- Lines the hollow centre of a small robot joint drive, so that a loose 3.5 mm cable bundle can pass through and twist without touching the fast rotor.
- It turns with the output flange. Datum: the stop inside that flange. The flange's bore is 6.04 mm for the first 10.5 mm and the tube is bonded there.
- Around it the sun gear, bored 6.6 mm, spins at up to 7,900 rpm.
- From 47.5 to 49 mm it carries a bonded magnet ring, bored 6.04, whose field tells the output's angle. The tube must not disturb that field.
- From 50.5 to 53 mm a fixed plastic guide, bored 6.2, steadies its end. The guide's inner shoulder is at 53 and must not be touched.
- At both ends the cable passes a rounded throat of 4.9 mm, which should hide the tube's edges.
- Load: bearing friction only.
- Quantity: 30,000 a year.

With almost no load, the tube is ruled by room and by the magnet. Carbon steel would draw the magnet's field into itself; annealed 304 is practically non-magnetic, and stiff enough to stay clear of the sun gear with a thin wall. Cold drawing makes it slightly magnetic, so the tube is ordered annealed after its last draw.

Precision tube of 6 × 0.5 needs no turning, if its outside is ordered to ±0.02: common stainless tube varies by 0.1 and may not enter the 6.04 bores. Its outside fits the flange and runs in the guide, and leaves 0.3 mm all round to the sun gear. Its 5 mm bore gives the 3.5 mm bundle room to twist, and lies 0.05 outside the 4.9 throats. That hides the edge in the flange, but not always in the guide: there the tube has 0.1 of play all round, so its edge can stand about 0.05 inside the throat and touch the wires. The inner edges must therefore be rounded by at least 0.1.

It is sawn to 52.5 mm, which leaves 0.5 before the guide's shoulder. Tumbling, with stones small enough to reach the inner edges, rounds both ends inside and out, so that they enter flange and guide without scraping and don't cut the wires. There are no holes or flats: adhesive holds the tube in the flange and the magnet on the tube.

The part in build123d (millimetres):

```python
"""Small cable tube. z = 0 is the drive's output face; the stop in the flange, the brief's datum, is at z = -2.5, and the tube runs from there toward -z."""

from collections import namedtuple
from build123d import *

Gearing = namedtuple("Gearing", "ring teeth planets pin face")
Size = namedtuple("Size", "name r bore race gap stator flange circle screw dowel mounts mount_circle coupler flats tube module thread rated peak speed gears longer", defaults=(0,))
SMALL = Size("Small", 28, 30, 42, 33, 51, 33, 22, 3, 4, 4, 49, 42, 35, 6, 0.4, 45, 12, 35, 1890, Gearing(43, 96, 3, 4, 5.9))
TUBE_WALL, TUBE_Z = 0.5, (-55, -2.5)


def turn_profile(points):
    """Revolves (radius, z) points about z into the part being built."""
    revolve(Face(Wire.make_polygon([(r, 0, z) for r, z in points])), Axis.Z, clean=False)


def ring(inner_d, outer_d, low, high, edge=0.0):
    a, b = inner_d / 2, outer_d / 2
    turn_profile([(a, low), (b - edge, low), (b, low + edge), (b, high - edge), (b - edge, high), (a, high)] if edge else [(a, low), (b, low), (b, high), (a, high)])


def plain_ring(inner_d, outer_d, low, high):
    with BuildPart() as part:
        ring(inner_d, outer_d, low, high)
    return part.part


result = plain_ring(SMALL.tube - 2 * TUBE_WALL, SMALL.tube, *TUBE_Z)
```
